This is the first of two free-swinging links that carry a cutting head over plate up to 30 mm thick. Heights count from the elbow's mid-height, distances from the shoulder axis.

- Shoulder: two bearings, 42 mm outside and 12 mm wide, at −29 to −17 and +16 to +28 mm, on a 20 mm pin. The pedestal below ends at −41; from there up to the lower bearing the pin has a 26 mm collar.
- A cap closes the top at +47: 41.9 mm skirt, three M4 screws on 26.5 mm radius at 60, 180 and 300 degrees. It brings in 300 N and 18 N m when the machine is carried.
- A fixed 8 mm stop pin at 20.5 mm radius reaches up to −34. Seen from the link's direction, it may travel from +21 to −160 degrees.
- Elbow: parallel axis at 220 mm, 17 mm pin from below, 17 mm spigot pressed in from above, heads outside ±32 mm. They clamp the bearings between, not the link. The knuckle between is 38 mm high. The outer link bends up to 152 degrees from straight; the knuckle then reaches 30 mm back from the axis toward the shoulder.
- A 6 mm elbow stop pin stands 25 mm from that axis, at 214 degrees.
- About 4 kg hangs beyond the elbow: up to 7 N m of twist.
- Outdoors; 400 a year.

Stiffness matters more than strength here. A sand casting in A356 suits 400 a year and puts metal only where it works.

The beam is an I: 40 mm wide, about 70 mm deep at the shoulder, with a 7 mm web and 6 mm flanges. Its side recesses draw straight out of the mould. A closed box would twist less but needs a core. The open section's torsion constant is about 12,500 mm⁴, so 7 N m over 158 mm twists it 0.2 degrees, or 0.1 mm across a 30 mm cut. I accept that.

The 54 mm boss leaves 6 mm round the bearings, and a lip below supports the lower one. An arc groove 8.6 mm wide and 4 mm deep in the underside runs over the stop pin and ends the swing.

The fork's pads are milled 41 mm apart, 1.5 mm clear of the knuckle on each side. Boss and fork are bored from the top in one setting, which keeps the axes parallel.

The part in CadQuery (millimetres):

```python
"""Inner link. The origin lies on the shoulder axis, 150 mm below the elbow's mid-height; x runs toward the elbow."""

import math
import cadquery as cq

DRAFT = 1.5
LEAD_IN = 0.5  # chamfer at bores and shaft ends
TIGHT, EASY = -0.02, 0.03  # reamed holes that grip a dowel or bearing, and that let it in by hand
PITCH = {3: 0.5, 4: 0.7, 5: 0.8, 6: 1, 8: 1.25, 16: 2}  # ISO coarse threads
INNER_REACH = 220
SHOULDER_SWING = (69, 250)  # the link's directions at its two stops, in degrees; the fixed stop pin stands at 90
SHOULDER_BEARING = (20, 42, 12, 27)  # 6004: bore, outside, width, inner ring
SHOULDER_BEARING_Z = (121, 166)
BOSS_D, BOSS_Z, BOSS_LIP_D, BOSS_RELIEF_D = 54, (113, 197), 28, 36
SWING_R = 20.5
SWING_W = 8.6
SWING_DEPTH = 4
SHOULDER_STOP_D = 8
CAP_SCREW_R = 26.5
CAP_EAR_D = 11
CAP_EAR_Z = 172
EAR_ANGLES = (60, 180, 300)
BEAM_W, BEAM_ROOT_Z, BEAM_TAPER_X, WEB_T, FLANGE_T, WEB_END_X = 40, 125, 185, 7, 6, 179
ROD_Z, FORK_H, FORK_GAP, THROAT, FORK_PAD_D, FORK_SEAT = 150, 66, 44, 31, 24, 1
KNUCKLE_H = 36
KNUCKLE_SEATS = KNUCKLE_H + 2
FORK_BORE = 17
FORK_PLAY = 1.5
ELBOW_WASHER_D = 28
ELBOW_STOP_R = 25
ELBOW_STOP_ANGLE = 34
ELBOW_STOP_D = 6
POINT = 1 / math.tan(math.radians(59))  # height of a drill's point, in radii


def polar(radius, angle, x=0, y=0):
    return x + radius * math.cos(math.radians(angle)), y + radius * math.sin(math.radians(angle))


def outline(*points, y=0, radius=0):
    """A polygon through points (x, z), given counter-clockwise, on a plane across y."""
    sketch = cq.Sketch().polygon([*points, points[0]])
    if radius:
        sketch = sketch.vertices().fillet(radius)
    return cq.Workplane("XZ", origin=(0, y, 0)).placeSketch(sketch)


def rounded(xs, zs, y=0, radius=0):
    return outline((xs[0], zs[0]), (xs[1], zs[0]), (xs[1], zs[1]), (xs[0], zs[1]), y=y, radius=radius)


def belt(z, *circles):
    """The outline of a belt laid round circles (x, y, radius), which are given counter-clockwise."""
    touches = []
    for (x, y, r), (u, v, s) in zip(circles, circles[1:] + circles[:1]):
        out = math.degrees(math.atan2(v - y, u - x) - math.acos((r - s) / math.hypot(u - x, v - y)))
        touches.append(out)
    x, y, r = circles[0]
    wire = cq.Workplane("XY", origin=(0, 0, z)).moveTo(*polar(r, touches[-1], x, y))
    for k, (x, y, r) in enumerate(circles):
        if k:
            wire = wire.lineTo(*polar(r, touches[k - 1], x, y))
        turn = (touches[k] - touches[k - 1]) % 360
        wire = wire.threePointArc(polar(r, touches[k - 1] + turn / 2, x, y), polar(r, touches[k], x, y))
    return wire.close()


def drafted(profile, depth, edge=0, draft=DRAFT):
    """A profile drawn out toward -y with draft, its end edges rounded, together with its mirror image across y = 0."""
    half = profile.extrude(depth, taper=draft)
    if edge:
        half = half.faces("<Y").edges().fillet(edge)
    return half.union(half.mirror("XZ"))


def cylinder(x, y, d, z0, z1):
    return cq.Workplane("XY", origin=(x, y, z0)).circle(d / 2).extrude(z1 - z0)


FORK_Z = (ROD_Z - FORK_H / 2, ROD_Z + FORK_H / 2)
FORK_PADS = KNUCKLE_SEATS + 2 * FORK_PLAY
ELBOW_STOP_AT = polar(ELBOW_STOP_R, 180 + ELBOW_STOP_ANGLE, INNER_REACH)
SWING_SLACK = math.degrees((SWING_W - SHOULDER_STOP_D) / 2 / SWING_R)
SWING_ANGLES = (90 - SHOULDER_SWING[1] + SWING_SLACK, 90 - SHOULDER_SWING[0] - SWING_SLACK)
FORK_MOUTHS = [((INNER_REACH, 0, FORK_Z[1] - FORK_SEAT), (0, 0, 1)), ((INNER_REACH, 0, FORK_Z[0] + FORK_SEAT), (0, 0, -1))]


def screw_ears():
    """Three ears on the boss; the two beside the parting are one bar, so that they draw."""
    across, out = polar(CAP_SCREW_R, EAR_ANGLES[0])
    r = CAP_EAR_D / 2
    middle = (across, 0, r + 0.7)
    bar = belt(CAP_EAR_Z, (across, -out, r), middle, (across, out, r), middle).extrude(BOSS_Z[1] - CAP_EAR_Z)
    ears = bar.union(cylinder(-CAP_SCREW_R, 0, CAP_EAR_D, CAP_EAR_Z, BOSS_Z[1]))
    mould = rounded((-2 * CAP_SCREW_R, 2 * CAP_SCREW_R), (CAP_EAR_Z, BOSS_Z[1] + 2))
    return ears.intersect(drafted(mould, CAP_SCREW_R + CAP_EAR_D))


def inner_link_casting():
    root, tip, half = BOSS_D / 2, INNER_REACH + BEAM_W / 2, BEAM_W / 2
    rise = lambda z0, z1: z0 + (z1 - z0) * (WEB_END_X - root) / (BEAM_TAPER_X - root)
    side = [(0, BEAM_ROOT_Z), (root, BEAM_ROOT_Z), (BEAM_TAPER_X, FORK_Z[0]), (tip + 2, FORK_Z[0]), (tip + 2, FORK_Z[1]), (BEAM_TAPER_X, FORK_Z[1]), (root, BOSS_Z[1] - 1), (0, BOSS_Z[1] - 1)]
    bay = [(root, BEAM_ROOT_Z + FLANGE_T), (WEB_END_X, rise(BEAM_ROOT_Z, FORK_Z[0]) + FLANGE_T), (WEB_END_X, rise(BOSS_Z[1] - 1, FORK_Z[1]) - FLANGE_T), (root, BOSS_Z[1] - 1 - FLANGE_T)]
    recess = drafted(outline(*bay, y=half + 1, radius=4), half + 1 - WEB_T / 2, 3, draft=2)
    gap = drafted(rounded((INNER_REACH - THROAT, tip + 10), (ROD_Z - FORK_GAP / 2, ROD_Z + FORK_GAP / 2), half + 1, 4), half + 1)
    return (
        drafted(outline(*side), half, 2)
        .intersect(belt(0, (0, 0, half + 0.5), (INNER_REACH, 0, half + 0.01)).extrude(BOSS_Z[1]))
        .cut(recess)
        .cut(gap)
        .union(cylinder(INNER_REACH, 0, FORK_PAD_D, FORK_Z[0] + FLANGE_T, ROD_Z - FORK_PADS / 2))
        .union(cylinder(INNER_REACH, 0, FORK_PAD_D, ROD_Z + FORK_PADS / 2, FORK_Z[1] - FLANGE_T))
        .union(cylinder(0, 0, BOSS_D, *BOSS_Z))
        .union(screw_ears())
    )


def shoulder_bore():
    lip, relief, seat = BOSS_LIP_D / 2, BOSS_RELIEF_D / 2, SHOULDER_BEARING[1] / 2
    return (
        cq.Workplane("XZ")
        .polyline([
            (0, BOSS_Z[0]),
            (lip, BOSS_Z[0]),
            (lip, SHOULDER_BEARING_Z[0] - 2),
            (relief, SHOULDER_BEARING_Z[0] - 2),
            (relief, SHOULDER_BEARING_Z[0]),
            (seat, SHOULDER_BEARING_Z[0]),
            (seat, BOSS_Z[1] - LEAD_IN),
            (seat + LEAD_IN, BOSS_Z[1]),
            (0, BOSS_Z[1]),
        ])
        .close()
        .revolve(360, (0, 0, 0), (0, 1, 0))
    )


def swing_groove():
    first, last = SWING_ANGLES
    middle = (first + last) / 2
    inner, outer = SWING_R - SWING_W / 2, SWING_R + SWING_W / 2
    return (
        cq.Workplane("XY", origin=(0, 0, BOSS_Z[0]))
        .moveTo(*polar(outer, first))
        .threePointArc(polar(outer, middle), polar(outer, last))
        .threePointArc(polar(SWING_W / 2, last + 90, *polar(SWING_R, last)), polar(inner, last))
        .threePointArc(polar(inner, middle), polar(inner, first))
        .threePointArc(polar(SWING_W / 2, first - 90, *polar(SWING_R, first)), polar(outer, first))
        .close()
        .extrude(SWING_DEPTH)
    )


def tapped(size, length):
    """What drill and tap take away below the origin: threads are plain, at their major diameter."""
    r = round(size - PITCH[size] + 0.001, 1) / 2
    depth = length + 3 * PITCH[size]
    return (
        cq.Workplane("XZ")
        .polyline([(0, 0), (size / 2, 0), (size / 2, -length), (r, -length), (r, -depth), (0, -depth - POINT * r)])
        .close()
        .revolve(360, (0, 0, 0), (0, 1, 0))
    )


link = inner_link_casting().cut(shoulder_bore()).cut(swing_groove())

# seats for washer and pin head
for z in FORK_Z:
    link = link.cut(cylinder(INNER_REACH, 0, ELBOW_WASHER_D + 1, z - FORK_SEAT, z + FORK_SEAT))

for a in EAR_ANGLES:
    link = link.cut(tapped(4, 11).translate((*polar(CAP_SCREW_R, a), BOSS_Z[1])))

link = link.cut(cylinder(*ELBOW_STOP_AT, ELBOW_STOP_D + TIGHT, ROD_Z, FORK_Z[1]))
link = link.cut(cylinder(*ELBOW_STOP_AT, ELBOW_STOP_D + EASY, FORK_Z[0], ROD_Z))

for at, out in FORK_MOUTHS:
    mouth = cq.Workplane(cq.Plane(at, (1, 0, 0), out))
    link = link.copyWorkplane(mouth).cskHole(FORK_BORE, FORK_BORE + 2 * LEAD_IN, 90, FORK_H / 2)

result = link
```
